- Keeps a centrifuge's rotor nut captive in the hub, and takes its upward push when the rotor is forced off the motor cone.
- Datum: the hub's top face, 31 mm across. The hub is tapped M20 x 1 for 8 mm, and drilled 19 mm wide to 9.5 mm deep. A 16.4 mm chamber continues below.
- The nut has a 13 mm sleeve and a 16 mm flange. Clamped, the flange's upper face lies 9.4 mm below the datum; it must rise 8 mm before it is stopped.
- The nut's finger grip starts 7.6 mm above the datum and must stay free.
- Upward push: up to 5 kN.
- Fitted once, from above. Wiped with ethanol and detergent, and autoclaved with the hub at 121 °C. 400 a year.

The flange has to stop 1.4 mm below the hub's face, so the collar reaches down into the hub and carries an internal roof there. The 13.2 mm bore lets the sleeve slide and catches 1.4 mm of flange all round. Below the roof the bore opens to 16.4 mm, in line with the chamber.

An M20 x 1 spigot, 6.5 mm long, holds it. It is tightened with a threadlocker good for 150 °C, because on release the nut's flange rubs on the roof and drags the collar the way it unscrews. The weakest ring is the thread relief, 18.5 mm outside and 16.4 mm inside: 5,000 N / 57.6 mm² = 87 MPa, low for stainless 303. That grade also cuts easily.

A 30 mm flange seats on the hub and sets the roof's height. The top ends 5 mm above the hub, 2.6 mm short of the finger grip. Thread, seat and bore are turned in one chucking, which keeps them true to each other. Two 2.5 mm holes take a pin wrench.

The part in OpenSCAD (millimetres):

```openscad
// Collar. Built from its seat on the hub.

$fn = 96;

BOSS_Z = 58.5;
COLLAR_THREAD = 20;
CHAMBER_D = 16.4;  // as wide as the hub's chamber; clears the nut's flange
CHAMBER_Z = 44.5;
EDGE = 0.5;
WASHER_T = 1.6;
SLEEVE_Z = CHAMBER_Z + WASHER_T;
SLEEVE_FLANGE_T = 3;
COLLAR_D = 30;
COLLAR_H = 3;
COLLAR_CHAMFER = 1;
COLLAR_NECK_D = 16.5;
COLLAR_NECK_H = 2;
COLLAR_BORE = 13.2;
SPIGOT_L = 6.5;  // a short fine thread that bears only the jacking force
SPIGOT_RELIEF_D = 18.5;
SPIGOT_RELIEF_W = 2;
WRENCH_D = 2.5;
WRENCH_R = 12;
FREE_LIFT = 8;  // how far the rotor nut rises before it is stopped
ROOF = SLEEVE_Z + SLEEVE_FLANGE_T + FREE_LIFT - BOSS_Z;  // where the nut's flange meets the collar and jacks the rotor off the motor cone

r = COLLAR_D / 2;
neck = COLLAR_NECK_D / 2;
thread = COLLAR_THREAD / 2;
top = COLLAR_H + COLLAR_NECK_H;
eps = 0.01;

module profile() {
    polygon([
        [COLLAR_BORE / 2, ROOF],
        [CHAMBER_D / 2, ROOF],
        [CHAMBER_D / 2, -SPIGOT_L],
        [SPIGOT_RELIEF_D / 2, -SPIGOT_L],
        [thread, thread - SPIGOT_RELIEF_D / 2 - SPIGOT_L],
        [thread, -SPIGOT_RELIEF_W],
        [SPIGOT_RELIEF_D / 2, -SPIGOT_RELIEF_W],
        [SPIGOT_RELIEF_D / 2, 0],
        [r, 0],
        [r, COLLAR_H - COLLAR_CHAMFER],
        [r - COLLAR_CHAMFER, COLLAR_H],
        [neck, COLLAR_H],
        [neck, top - EDGE],
        [neck - EDGE, top],
        [COLLAR_BORE / 2, top]
    ]);
}

module collar() {
    difference() {
        rotate_extrude() profile();
        for (x = [WRENCH_R, -WRENCH_R])
            translate([x, 0, -eps])
                cylinder(d = WRENCH_D, h = COLLAR_H + 2 * eps);
    }
}

collar();
```
